The spray tank hangs under the drone's frame in two straps; please design the strap. Full, the tank weighs about 60 N, and a hard landing triples that.

Measure from the middle of the tank's underside. The tank is 184 mm wide and 166 mm high, and has a groove for each strap, 13 mm wide and 1.5 mm deep, running down the sides and underneath. The groove's lower corners have a radius of 22.5 mm. The frame's flat underside is 172 mm up, with M3 threads 100 mm to either side. Foam above the tank keeps it pressed down into the straps.

The tank comes off for cleaning, so the strap will be removed and refitted. It is splashed with whatever is being sprayed.

A bent metal strip keeps its shape when it is taken off, so the tank can be offered up and caught with four screws in all. I cut it from 1.5 mm 5052-H32, which bends without cracking and resists corrosion, and anodise it.

At 12 mm wide and 1.5 mm thick it fills the groove flush. The tank then can't slide fore or aft, and nothing catches underneath. The lower bends follow the groove's 22.5 mm radius, so the plastic isn't pressed on a line.

At the top each side turns outward in a tab with a 3.4 mm hole at 100 mm, ending at 105 mm. This tab is the weak place. On a hard landing each of the four carries 180 / 4 = 45 N, 8 mm from the screw to the upright side. That is 360 N mm, or 80 MPa in the strip, less than half its yield, which leaves room for the foam's push. The upper bends are tight, 1.5 mm inside, to keep that lever short.

CAD program (FreeCAD, mm):

```python
"""Tank strap."""

import math

import FreeCAD as App
import Part
from FreeCAD import Vector

M3_CLEAR = 3.4
TANK_W = 184
TANK_H = 166
TANK_GAP = 6
TANK_BILGE = 24
STRAP_W = 12
STRAP_T = 1.5
STRAP_BOLT_X = 100
STRAP_TAB = 105
STRAP_BEND = 1.5

top, side = TANK_H + TANK_GAP, TANK_W / 2


def point(x, z):
    return Vector(x, -STRAP_W / 2, z)


def line(start, end):
    return Part.LineSegment(point(*start), point(*end)).toShape()


def arc(start, centre, radius, direction, end):
    """Quarter bend whose middle lies diagonally from its centre."""
    reach = radius * math.sqrt(0.5)
    middle = point(centre[0] + direction[0] * reach, centre[1] + direction[1] * reach)
    return Part.Arc(point(*start), middle, point(*end)).toShape()


# centres shared by the inner and outer faces of each bend
bilge = (side - TANK_BILGE, TANK_BILGE)
bend = (side + STRAP_BEND, top - STRAP_T - STRAP_BEND)

section = Part.Wire([
    line((0, 0), (bilge[0], 0)),
    arc((bilge[0], 0), bilge, TANK_BILGE, (1, -1), (side, bilge[1])),
    line((side, bilge[1]), (side, bend[1])),
    arc((side, bend[1]), bend, STRAP_BEND, (-1, 1), (bend[0], top - STRAP_T)),
    line((bend[0], top - STRAP_T), (STRAP_TAB, top - STRAP_T)),
    line((STRAP_TAB, top - STRAP_T), (STRAP_TAB, top)),
    line((STRAP_TAB, top), (bend[0], top)),
    arc((bend[0], top), bend, STRAP_BEND + STRAP_T, (-1, 1), (side - STRAP_T, bend[1])),
    line((side - STRAP_T, bend[1]), (side - STRAP_T, bilge[1])),
    arc((side - STRAP_T, bilge[1]), bilge, TANK_BILGE - STRAP_T, (1, -1), (bilge[0], STRAP_T)),
    line((bilge[0], STRAP_T), (0, STRAP_T)),
    line((0, STRAP_T), (0, 0)),
])
half = Part.Face(section).extrude(Vector(0, STRAP_W, 0))
strap = half.fuse(half.mirror(Vector(0, 0, 0), Vector(1, 0, 0))).removeSplitter()

for x in (-STRAP_BOLT_X, STRAP_BOLT_X):
    strap = strap.cut(Part.makeCylinder(M3_CLEAR / 2, STRAP_T + 2, Vector(x, 0, top - STRAP_T - 1)))

result = strap
Part.show(result)
```
